This is the fixed half of a hand vent valve, 3,000 a year: it clamps to an ISO 2861 KF25 port (flange 40 mm, rim 3 mm, back 15°, recess 26.2 × 2.5 mm) and must admit room air to fill a 20 litre chamber in 15 to 60 s. Heights count from the sealing face: an M20 × 1 screw cap covers everything above 21 mm when shut, and its flat ceiling stops at 32 mm with up to 1.66 kN; the clamp needs the space outside 25 mm diameter free up to 15 mm. The cap carries a plunger that must not touch the body, with its tip at 10 mm, a 6.6 mm lip, an 11.5 mm head from 21 to 32 mm, and a 45° cone, 5.2 mm across at 13.2 mm and widening upwards, which presses a 2.5 mm O-ring cord that needs 20 to 28% squeeze against 1 bar.

One piece turned from 304 bar has no weld to leak, and lets seat, stop and thread be cut in one chucking, which fixes the squeeze.

The seat is a 45° cone from 11.5 to 13.9 mm, parallel to the plunger's and 1.9 mm from it: 24% squeeze. Below it a 7.2 mm throat clears the lip by 0.3 mm a side and runs 0.5 mm past the tip at full width. Above it a 12 mm bore clears the head by 0.25 mm a side.

The neck is 20 mm across, inside the clamp's limit. Its top, 12.6 to 18.4 mm across after bevelling, gives 141 mm², so 1.66 kN makes 12 MPa.

One 3.2 mm hole, drilled through one wall, passes about 1 l/s at first and fills 20 litres in about 26 s. It spans 17.0 to 20.2 mm, between clamp and cap. The thread starts at 21.2 mm, above a relief for the threading tool.

The model, in CadQuery:

```python
"""Body. Flange, neck and seat in one piece; z = 0 is the flange's sealing face."""

from math import radians, tan
import cadquery as cq

EDGE = 0.3  # edge break
FINE_EDGE = 0.2  # edge break on the neck's shoulder
FLANGE_D, RIM_H, BACK_ANGLE = 40, 3, 15
RECESS_D, RECESS_H = 26.2, 2.5  # ISO 2861 centring recess
NECK_D, ROOT_R, SHOULDER_Z = 20, 0.8, 18.7
ROOT_Z = RIM_H + (FLANGE_D - NECK_D) / 2 * tan(radians(BACK_ANGLE))
VENT_D = 3.2
VENT_Z = 18.6
THREAD_D = 20
RELIEF_D, RELIEF_W, RELIEF_R = 18.4, 2.5, 0.4  # thread relief
THREAD_LEAD = (THREAD_D - RELIEF_D) / 2  # chamfer at both ends of the thread
BODY_H = 32  # the neck's top is the closing stop, in the dead end above the inlet
LOWER_BORE_D, UPPER_BORE_D = 5, 12
THROAT_D, THROAT_H, DRILL_POINT = 7.2, 2, 140  # takes the plunger's lip
SEAT_Z = 11.5  # lower end of the conical seat
SEAT_TOP_Z = SEAT_Z + (UPPER_BORE_D - THROAT_D) / 2
THROAT_TIP_Z = SEAT_Z - THROAT_H - THROAT_D / 2 / tan(radians(DRILL_POINT / 2))


def half_section(*corners):
    """Points of a half section, closed along the axis, from (diameter, z) corners."""
    points = [(0, corners[0][1]), *((d / 2, z) for d, z in corners), (0, corners[-1][1])]
    return list(dict.fromkeys(points))


def turned(*corners):
    """Solid of revolution about Z from (diameter, z) corners."""
    profile = cq.Workplane("XZ").polyline(half_section(*corners)).close()
    return profile.revolve(360, (0, 0, 0), (0, 1, 0))


def rims(piece, *corners):
    """The circular edges at (diameter, z) corners."""
    return piece.edges("%CIRCLE").filter(
        lambda e: any(abs(e.radius() - d / 2) + abs(e.Center().z - z) < 1e-4 for d, z in corners))


thread_z = SHOULDER_Z + RELIEF_W

# flange, neck, relief and threaded end
body = turned(
    (FLANGE_D, 0), (FLANGE_D, RIM_H), (NECK_D, ROOT_Z), (NECK_D, SHOULDER_Z),
    (RELIEF_D, SHOULDER_Z), (RELIEF_D, thread_z - THREAD_LEAD),
    (THREAD_D, thread_z), (THREAD_D, BODY_H))

# throat, conical seat and upper bore
body = body.cut(turned(
    (0, THROAT_TIP_Z), (THROAT_D, SEAT_Z - THROAT_H), (THROAT_D, SEAT_Z),
    (UPPER_BORE_D, SEAT_TOP_Z), (UPPER_BORE_D, BODY_H)))

# centring recess
body = body.cut(cq.Workplane("XY").circle(RECESS_D / 2).extrude(RECESS_H))
body = body.cut(cq.Workplane("XY").circle(LOWER_BORE_D / 2).extrude(BODY_H))

body = rims(body, (NECK_D, ROOT_Z)).fillet(ROOT_R)
body = rims(body, (FLANGE_D, 0), (FLANGE_D, RIM_H), (THROAT_D, SEAT_Z)).fillet(EDGE)
body = rims(body, (RELIEF_D, SHOULDER_Z)).fillet(RELIEF_R)
body = rims(body, (THREAD_D, BODY_H)).chamfer(THREAD_LEAD)
body = rims(body, (NECK_D, SHOULDER_Z)).chamfer(FINE_EDGE)
body = rims(body, (UPPER_BORE_D, BODY_H), (RECESS_D, 0), (LOWER_BORE_D, RECESS_H)).chamfer(EDGE)

# air inlet through one wall
body = body.cut(cq.Workplane("XZ", origin=(0, 0, VENT_Z)).circle(VENT_D / 2).extrude(NECK_D))

result = body
```
